Design the sliding catch that holds a drive tray's handle shut. Datum: tray's front middle; x right, y rearward, z up.

The handle's tooth has its holding face at y 9.6, x 15.1 to 16.7, z ±2.5, and pulls forward with up to 25 N. In closing, its 45-degree rear ramp pushes the catch to the right. In release, a button's wedge, 1.2 high at z 0.5, moves 2.5 mm rearward with a flank at 35 degrees to its path through x 20, y 11; this must free the tooth.

Room: x 13.1 to 30.2, y 8 to 16.4, z ±5.45; a steel plate behind, guide ribs to y 15.05. In front, the button's hollow leaves x 21 to 28, z -1.3 to 4.1 free from y 3.6, but for the wedge. The button's skirts, at z ±4.2 to ±5.3, must stop at y 15.1 under a 50 N thumb. The button's spring, 2.6 across, runs rearward at x 25.5, z -2.6; the catch's own, 2.0 inside, 8.8 long, pushes from x 30.2. UL 94 V-0; 500,000 a year.

It slides on plastic and steel at every swap without grease. Acetal would do that well, but it does not reach V-0, so I choose a V-0 grade of PBT with PTFE, injection moulded. The grade must be rated V-0 at 1.0 mm or thinner, since the cam's tip is only 1.1 mm thick.

The nose reaches x 15.6 and overlaps the tooth by 1.1 mm. Its face is square to the pull, so a tug cannot push it aside. The 35-degree flank gives 1.75 mm of travel, which leaves 0.65 mm to spare. At its root the nose is 1.4 mm thick and 4.8 mm high; 25 N at 0.95 mm gives about 15 MPa, where such a PBT bears some 40. A 45-degree chamfer meets the tooth's ramp in closing.

A flat shoe, 1.2 mm thick, runs between the ribs and the plate. It guides the catch, and the button's skirts land on it, with the steel 0.1 mm behind. Its lower right corner is cut away for the button's spring. A peg, 1.8 mm thick and 5.5 mm long, carries the catch's own spring.

The model, in CadQuery:

```python
"""Catch. Slides across behind the button; its nose stands before the lever's tooth"""
# Material: PBT with PTFE, UL 94 V-0 at 1.0 mm or thinner

from math import radians, tan
import cadquery as cq

BAY = 35.2                                  # half the gap between the tray's side rails
T = 0.8
HALF, SIDE = 7.6, BAY + T                   # half the tray's height, half its width
PLATE_Y = 16.4
TOOTH_Y = (9.6, 11.6)
DRAFT = 0.6
BUTTON_Z = 5.3
POCKET_Y = 8
NOSE_X, STEM_X, CATCH_Z = 15.6, (17.1, 18.7), 2.4
RAMP, RAMP_END, RAMP_ANGLE, CAM_Z = (20, 11), 6.6, 35, 0.5          # the cam: its foot, its end, its angle to the push, its height
SHOE_X, SHOE_Y = (13.2, 28), (15.1, PLATE_Y - 0.1)                  # runs between the plate and the ends of the pocket's ribs
SPRING_D = 2.6
SPRING_WIRE = 0.3
SPRING_L = 8.8
CATCH_SEAT, BUTTON_SEAT = (21.5, 13.3, CAM_Z), (25.5, PLATE_Y - SPRING_L, -2.6)


def ramp(y):
    """Where the cam between button and catch lies at depth y."""
    return RAMP[0] + (RAMP[1] - y) * tan(radians(RAMP_ANGLE))


front, nose, back = POCKET_Y + 0.1, TOOTH_Y[0] - 0.08, RAMP[1] + 1.4
post = CATCH_SEAT[0]
body = [(NOSE_X, nose), (NOSE_X, front + 1.1), (NOSE_X + 1.1, front), (STEM_X[1], front), (STEM_X[1], RAMP[1], 0.2), RAMP,
        (ramp(RAMP_END), RAMP_END), (ramp(RAMP_END) + 1.3, RAMP_END, 0.3), (post, back - 0.7), (post, SHOE_Y[0] + 0.5),
        (post - 1.6, SHOE_Y[0] + 0.5), (post - 1.6, back, 0.4), (STEM_X[0], back, 0.6), (STEM_X[0], nose, 0.2)]

catch = cq.Workplane("XY").polyline([c[:2] for c in body]).close().extrude(CATCH_Z, both=True)
for u, v, r in (c for c in body if len(c) > 2):
    catch = catch.edges("|Z").edges(cq.selectors.NearestToPointSelector((u, v, 0))).fillet(r)

for s in (1, -1):
    shoe = (
        cq.Workplane("XY", origin=(SHOE_X[0], SHOE_Y[0], CAM_Z))
        .rect(SHOE_X[1] - SHOE_X[0], SHOE_Y[1] - SHOE_Y[0], centered=False)
        .extrude(s * (BUTTON_Z + 0.1) - CAM_Z, taper=DRAFT)
    )
    catch = catch.union(shoe)

# room for the button's spring, and a peg for its own
top = BUTTON_SEAT[2] + SPRING_D / 2 + 0.4
room = (
    cq.Workplane("XZ")
    .polyline([(post + 0.6, top), (SIDE, top), (SIDE, -HALF), (post + 0.5, -HALF)])
    .close()
    .extrude(-PLATE_Y)
)
peg = (
    cq.Workplane("YZ", origin=CATCH_SEAT)
    .circle(SPRING_D / 2 - SPRING_WIRE - 0.1)
    .extrude(5.5, taper=2)
)

result = catch.cut(room).union(peg)
```
